- Job: closes the rear of a 40 mm air cylinder and takes both hoses on its top side.
- Datum: the joint face with the barrel; rearward is positive.
- Barrel: 54 mm square, 40 mm bore with a 1.2 mm lead-in. A 3.2 mm return channel lies 24 mm from the axis, 25° from the top, to the left seen from the rear.
- O-rings (bore x cord): 37.5 x 1.5 mm on the spigot, to seal in the barrel's bore; 4 x 1.5 mm in a recess around the channel's mouth, to seal on the barrel's end.
- Piston: a cushion, 22 to 28 mm across, lands at −3.5 mm. A nut 15 mm over its corners reaches 0 mm and the rod end +1.8 mm, and 1.3 mm further in a hard stop.
- Ties: four sleeve nuts on a 38 mm square, heads 12 x 4.5 mm, shanks 8.5 mm, heads below the rear face.
- Machine: a 9 mm locating pin, 2 mm high, on the axis.
- Hoses: two M5 fittings with up to 4 mm of thread and a sealing ring, turned with a 10 mm socket.
- Advance air feeds the chamber, return air the channel.
- 10 bar; 3,000 a year.

The two ports sit 18 mm apart on top, so a socket on one fitting clears the other. Each has a shallow 13 mm spot face for the sealing ring.

The advance port is drilled on down until it meets a hole parallel to the axis, which runs right through the cover into the chamber. A 4 mm ball closes that hole's outer end. The return port is a blind hole. A 3 mm drilling, leaning 40° from the channel's mouth, meets it below its thread; a small spot face square to the slant gives the drill a true start.

A pocket 19 mm across takes the nut. Its floor at +4.5 mm leaves 1.4 mm behind the rod end in the hardest stop, and its rim stays inside the cushion's landing ring. The 9 mm recess is 2.1 mm deep.

The piece is sawn from solid extruded 6063 bar, turned, drilled, tapped and anodised, with a 3.5 mm spigot and O-ring groove.

CAD program (FreeCAD, mm):

```python
"""Rear cover. Has both ports: one feeds the rear chamber, the other the wall channel."""

import FreeCAD as App
import Part
from FreeCAD import Vector
from math import cos, isclose, radians, sin, tan

BORE = 40
COVER_SIZE = 54.5
SIDE_FLAT, SIDE_R, CORNER_R = 18, 20, 1  # the sides curve in beyond the flat
SLOT_PITCH, SLOT_FLOOR, SLOT_LIP, SLOT_R = 15, 21.7, 25.2, 0.4  # for T-slot proximity switches, 6.1 x 5
COVER_SLOT = (5.6, 7)
COVER_L = 15
SCREW_PITCH = 38
COUNTERBORE_D, COUNTERBORE_DEPTH, COUNTERBORE_MOUTH = 13, 4.7, 13.6
SHANK_HOLE = 8.8
SPIGOT_D = BORE - 0.08
SPIGOT_L = 3.5
FINE_EDGE = 0.2
GLAND_D = 37.6
GLAND_AT = 0.7
GLAND_W = 1.85
AIR_ANGLE = 25
SPOT_D = 6
SPOT_DEPTH = 0.5
SEAT_D = 3.94
AIR_D = 3
CHANNEL_R = 24
RECESS_D = 7
RECESS_DEPTH = 1.2
DIVE_SLANT, DIVE_L = 40, 8.5  # from the channel down to the return port, below its thread
DIVE_FACE_D, DIVE_FACE_DEPTH = 3.4, 1.8  # a spot face square to that drilling, inside the O-ring's seat
PORT_D, PORT_P, PORT_THREAD = 5, 0.8, 6  # M5 ports, for fittings with up to 4 of thread
PORT_X, PORT_FACE_D, PORT_FACE_DEPTH = 9, 13, 0.2  # room for a 10 mm socket; the spot face takes the sealing ring
PORT_MOUTH, PORT_DEPTH, DROP_Y = 5.4, 12, 12  # the advance port goes on down to the rear plugged hole
POCKET_D, POCKET_DEPTH = 19, 8  # room for the piston nut
CENTRING_D, CENTRING_DEPTH = 9, 2.1  # centring recess of ISO 21287
AXIS_H = COVER_SIZE / 2
POINT = tan(radians(31)) / 2  # length of a drill's point for each mm of its diameter


def polar(r, angle=AIR_ANGLE):
    return r * sin(radians(angle)), r * cos(radians(angle))


CORNERS = [(sx * SCREW_PITCH / 2, sy * SCREW_PITCH / 2) for sx, sy in ((-1, 1), (1, 1), (1, -1), (-1, -1))]
REAR_CHANNEL = polar(CHANNEL_R, -AIR_ANGLE)
REAR_PLUG = (PORT_X, DROP_Y)
DIVE = Vector(*REAR_CHANNEL, RECESS_DEPTH), Vector(0, -sin(radians(DIVE_SLANT)), cos(radians(DIVE_SLANT)))


def drilled(start, way, d, depth):
    """The shape of a blind hole with its drill's point."""
    point = Part.makeCone(d / 2, 0, POINT * d, start + way * depth, way)
    return Part.makeCylinder(d / 2, depth, start, way).fuse(point)


def countersink(start, way, d, angle):
    return Part.makeCone(d / 2, 0, d / 2 / tan(radians(angle / 2)), start, way)


def upright_edges(shape):
    return [e for e in shape.Edges if abs(e.tangentAt(e.FirstParameter).z) > 0.999]


def outer_section(size, slot, length):
    """The extruded outline: plain on top, two sensor slots in each other side."""
    mouth, inside = slot
    height = 2 * (SIDE_FLAT + SIDE_R)
    outline = Part.makeBox(size, height, length, Vector(-size / 2, -height / 2, 0))
    outline = outline.makeFillet(SIDE_R, upright_edges(outline))
    outline = outline.common(Part.makeBox(2 * size, size, length, Vector(-size, -size / 2, 0)))
    corners = [e for e in upright_edges(outline) if abs(e.CenterOfMass.y) > SLOT_LIP]
    outline = outline.makeFillet(CORNER_R, corners)

    middle = (SLOT_FLOOR + SLOT_LIP) / 2
    for y in (-SLOT_PITCH / 2, SLOT_PITCH / 2):
        channel = Part.makeBox(SLOT_LIP - SLOT_FLOOR, inside, length, Vector(SLOT_FLOOR, y - inside / 2, 0))
        channel = channel.makeFillet(SLOT_R / 2, upright_edges(channel))
        channel = channel.fuse(Part.makeBox(size, mouth, length, Vector(middle, y - mouth / 2, 0))).removeSplitter()
        for angle in (180, 270, 360):
            outline = outline.cut(channel.rotated(Vector(0, 0, 0), Vector(0, 0, 1), angle))
    outline = outline.removeSplitter()

    def is_lip(edge):
        c = edge.CenterOfMass
        return isclose(abs(2 * min(abs(c.x), abs(c.y)) - SLOT_PITCH), mouth, abs_tol=1e-5)

    return outline.makeFillet(SLOT_R, [e for e in upright_edges(outline) if is_lip(e)])


def spigot(z, way):
    """A spigot, with the groove for its O-ring, for the face at z."""
    axis = Vector(0, 0, way)
    body = Part.makeCylinder(SPIGOT_D / 2, SPIGOT_L, Vector(0, 0, z), axis)
    end = [e for e in body.Edges if isclose(e.CenterOfMass.z, z + way * SPIGOT_L, abs_tol=1e-5)]
    body = body.makeChamfer(FINE_EDGE, end)
    gland_start = Vector(0, 0, z + way * GLAND_AT)
    gland = Part.makeCylinder(BORE / 2, GLAND_W, gland_start, axis)
    gland = gland.cut(Part.makeCylinder(GLAND_D / 2, GLAND_W, gland_start, axis))
    return body.cut(gland)


cover = outer_section(COVER_SIZE, COVER_SLOT, COVER_L).fuse(spigot(0, -1)).removeSplitter()

# the screw holes, the plugged hole with the spot face for its ball, and the centring recess
down = Vector(0, 0, -1)
through = 2 * COVER_L
cuts = []
for x, y in CORNERS:
    top = Vector(x, y, COVER_L)
    cuts += [
        Part.makeCylinder(SHANK_HOLE / 2, through, top, down),
        Part.makeCylinder(COUNTERBORE_D / 2, COUNTERBORE_DEPTH, top, down),
        countersink(top, down, COUNTERBORE_MOUTH, 118),
    ]
plug = Vector(*REAR_PLUG, COVER_L)
cuts += [
    Part.makeCylinder(SPOT_D / 2, SPOT_DEPTH, plug, down),
    Part.makeCylinder(SEAT_D / 2, through, plug, down),
    Part.makeCylinder(CENTRING_D / 2, CENTRING_DEPTH, Vector(0, 0, COVER_L), down),
]

# the passage recess and the pocket
cuts.append(Part.makeCylinder(RECESS_D / 2, RECESS_DEPTH, Vector(*REAR_CHANNEL, 0)))
cuts.append(Part.makeCylinder(POCKET_D / 2, POCKET_DEPTH, Vector(0, 0, -SPIGOT_L)))

inward = Vector(0, -1, 0)
for x, depth in ((-PORT_X, PORT_DEPTH), (PORT_X, AXIS_H - DROP_Y)):  # return port and advance port, M5
    start = Vector(x, AXIS_H, COVER_L / 2)
    face = Vector(x, AXIS_H - PORT_FACE_DEPTH, COVER_L / 2)
    cuts += [
        drilled(start, inward, PORT_D - PORT_P, depth),
        Part.makeCylinder(PORT_FACE_D / 2, PORT_FACE_DEPTH, start, inward),
        Part.makeCylinder(PORT_D / 2, PORT_THREAD - PORT_FACE_DEPTH, face, inward),
        countersink(face, inward, PORT_MOUTH, 120),
    ]

# the slanted drilling from the channel to the return port
dive_start, dive_way = DIVE
cuts.append(Part.makeCylinder(DIVE_FACE_D / 2, 2 * DIVE_FACE_DEPTH, dive_start - dive_way * DIVE_FACE_DEPTH, dive_way))
cuts.append(drilled(dive_start, dive_way, AIR_D, DIVE_L))

for tool in cuts:
    cover = cover.cut(tool)

result = cover.removeSplitter()
Part.show(result)
```
